- Top loop of a wire dish basket. Two hands lift the basket by its long sides while it stands in a sink bowl.
- Datum: middle of the front outer edge; x right, y back, in mm.
- Outer line, except at the hands: sides x ±160.5; back y 386; three corners of radius 38. At the back left, a bulge of radius 120 about (−43.4, 315) meets the back through a 158 hollow and the left side through radius 62. The bowl is 5 mm outside this line.
- Uprights touch the loop from inside: 13 each at front and back, 21.7 apart about x 0. Each side has five from y 30 and three from y 288.8, 21.7 apart, all 2.5 thick, plus 4 mm ones at y 142.8 and 262.8.
- Fingers need 100 mm of length between those two, and more room than the 5 mm.
- Lift: 54 N up at the middle of each long side.
- Dishwasher, 75 °C. 20,000 a year.

The hands decide both the wire and the shape. Between the 4 mm uprights the loop is a 120 mm beam with 54 N in the middle. In 4 mm wire that gives 54 × 120 / 4 / 6.28 = 258 MPa. Drawn stainless 304 that yields at 450 MPa carries it and stands hot detergent. In 2.5 mm wire the stress would be over 1,000 MPa.

For the fingers, each long side bows inward by 10.5 mm, which widens the gap to the bowl to 15.5 mm at the middle and about 7 mm at the ends of the 100 mm. The bow is an arc of radius 140 mm, with short straights and 20 mm blends at its ends. It starts just past the centres of the 4 mm uprights, so these still meet a straight side.

Elsewhere the centre line runs 2 mm inside the given outline: 36 mm corners, a 118 mm bulge and a 160 mm hollow. All arcs are tangent and in one plane, so a CNC wire bender makes the loop in one go. One TIG butt weld on the front straight, between two uprights, closes it and is dressed flush.

The part in CadQuery (millimetres):

```python
"""Rim."""

import cadquery as cq

LENGTH = 435
SHORT_LENGTH = 386
WIDTH = 321
FRAME_D = 4
PITCH = 21.7
FIRST_Y, HEAVY_GAP, OPENING = 30, 26, 120
LONG_ROW = "ABCDEDCBIJKLM"      # the wires that end in the front and back uprights, left to right, a letter for each shape; the bulge is centred on E, so B, C and D are each used twice
LONG_X = [(i - len(LONG_ROW) // 2) * PITCH for i in range(len(LONG_ROW))]
FRONT_Y = [FIRST_Y + i * PITCH for i in range(5)]
HEAVY_Y = [FRONT_Y[-1] + HEAVY_GAP + i * OPENING for i in range(2)]
SIDE_X, NOSE_Y, SHORT_Y, CORNER_R = (WIDTH - FRAME_D) / 2, FRAME_D / 2, SHORT_LENGTH - FRAME_D / 2, 36
BULGE_R, HOLLOW_R, BLEND_R = 118, 160, 60      # the bulge blends into the left side just behind the last upright there
BULGE_X, BULGE_Y = LONG_X[LONG_ROW.index("E")], LENGTH - FRAME_D / 2 - BULGE_R
GRIP_Y, GRIP_HALF, GRIP_IN, GRIP_R, GRIP_END_R = sum(HEAVY_Y) / 2, 56.5, 16, 140, 20      # each side bows inward


def outline(right_grip):
    """Centre line of the rim: 7 mm inside the bowl, and bowed further in at the grips."""
    left_grip = [(-x, y, r) for x, y, r in reversed(right_grip)]
    corners = [(-SIDE_X, NOSE_Y, CORNER_R), (SIDE_X, NOSE_Y, CORNER_R), *right_grip, (SIDE_X, SHORT_Y, CORNER_R),
               (BULGE_X, SHORT_Y, HOLLOW_R), (-SIDE_X, BULGE_Y, BLEND_R), *left_grip]
    points = [(x, y) for x, y, r in corners]
    bowl = (
        cq.Sketch()
        .push([(BULGE_X, BULGE_Y)])
        .circle(BULGE_R)
        .reset()
        # the bulge stops flush with the left side
        .push([(-SIDE_X - BULGE_R, BULGE_Y)])
        .rect(2 * BULGE_R, 2 * BULGE_R, mode="s")
        .reset()
        .polygon(points + points[:1])
        .clean()
    )
    for x, y, r in corners:
        bowl = bowl.reset().vertices(cq.selectors.NearestToPointSelector((x, y, 0))).fillet(r)
    return bowl.reset().faces().val().outerWire()


def rim_path():
    return outline(right_grip=[(SIDE_X, GRIP_Y - GRIP_HALF, GRIP_END_R), (SIDE_X - GRIP_IN, GRIP_Y, GRIP_R),
                               (SIDE_X, GRIP_Y + GRIP_HALF, GRIP_END_R)])


path = rim_path()
d = FRAME_D

result = (
    cq.Workplane(cq.Plane(origin=path.startPoint(), normal=path.tangentAt(0)))
    .circle(d / 2)
    .sweep(path, transition="transformed")
)
```
